A rocker couples the two jaws of a gripper so that they always move as mirror images. One per gripper, 1,000 a year.

Datum: the rocker's pivot axis, midway between the jaws.
- Pivot: a fixed, hardened 3 mm m6 pin.
- Each jaw has a pin on one straight line through the pivot, moving from 18.9 to 31.6 mm from it, one on either side.
- A link, 25 mm between eyes, joins each jaw pin to the rocker. Its inner eye turns on a hardened 3 mm m6 pin that the rocker must hold firmly.
- Each link pushes or pulls with up to 120 N.
- Play at the pivot under 0.02 mm.
- Room: a well in the gripper's body, 23.8 x 19.2 mm with 6 mm corners, centred on the axis and lengthwise in line with the rocker's middle position; 4.3 mm of height below the links.
- Greased, up to 100 °C.

The first choice is the radius of the link pins. Geometry demands more than 31.6 - 25 = 6.6 mm. At 7 mm the links would act on an arm of only 2.6 mm at full opening; at 8.5 mm the arm never drops below 5.1 mm, and the rocker turns 94 degrees. With 6.2 mm ends it reaches 11.6 mm along the well and, at either end of its turn, 9.3 mm across it. The walls are 11.9 and 9.6 mm from the axis, so it clears them by 0.3 mm.

The plate is 4 mm thick. The worst moment, 120 N on an 8.5 mm arm, bends the 9 mm hub with about 20 MPa, so strength isn't the issue, but wear at the pivot is.

I use 16MnCr5, laser cut, and case harden only the hub. Its eye is ground to 3.01 mm, just clear of the largest m6 pin. The two outer holes stay soft and are reamed to 2.98 mm, so the link pins can be pressed in. Both are countersunk on top as a lead-in. The pivot eye has the same countersink, but the rocker is lowered onto its fixed pin, so there the pin's own chamfer has to guide it.

CAD program (FreeCAD, mm):

```python
"""Equalizer."""

from math import asin, cos, sin

import FreeCAD as App
import Part
from FreeCAD import Vector

LEAD_IN = 0.3
PIVOT_EYE_D = 3.01
EQ_SEAT_D = 2.98  # reamed for a press fit, outside the hardened hub
EQ_RADIUS, EQ_T, EQ_HUB_D, EQ_END_D = 8.5, 4, 9, 6.2
EQ_EYES = [(-EQ_RADIUS, EQ_SEAT_D), (0, PIVOT_EYE_D), (EQ_RADIUS, EQ_SEAT_D)]  # x, diameter


def tangent(d0, d1, length):
    """Where the upper common tangent touches a circle at the origin and one at x = length."""
    a = asin((d0 - d1) / 2 / length)
    return (d0 / 2 * sin(a), d0 / 2 * cos(a)), (length + d1 / 2 * sin(a), d1 / 2 * cos(a))


def lever(d0, d1, length):
    (x0, y0), (x1, y1) = tangent(d0, d1, length)
    tip = length + d1 / 2

    def line(start, end):
        return Part.LineSegment(Vector(*start), Vector(*end)).toShape()

    def arc(start, middle, end):
        return Part.Arc(Vector(*start), Vector(*middle), Vector(*end)).toShape()

    outline = Part.Wire([
        line((x0, -y0), (x1, -y1)),
        arc((x1, -y1), (tip, 0), (x1, y1)),
        line((x1, y1), (x0, y0)),
        arc((x0, y0), (0, d0 / 2), (-x0, y0)),
        line((-x0, y0), (-x1, y1)),
        arc((-x1, y1), (-tip, 0), (-x1, -y1)),
        line((-x1, -y1), (-x0, -y0)),
        arc((-x0, -y0), (0, -d0 / 2), (x0, -y0)),
    ])
    return Part.Face(outline)


equalizer = lever(EQ_HUB_D, EQ_END_D, EQ_RADIUS).extrude(Vector(0, 0, EQ_T))
for x, d in EQ_EYES:
    equalizer = equalizer.cut(Part.makeCylinder(d / 2, EQ_T + 2, Vector(x, 0, -1)))
    equalizer = equalizer.cut(
        Part.makeCone(d / 2, d / 2 + LEAD_IN, LEAD_IN, Vector(x, 0, EQ_T - LEAD_IN))
    )

result = equalizer
Part.show(result)
```
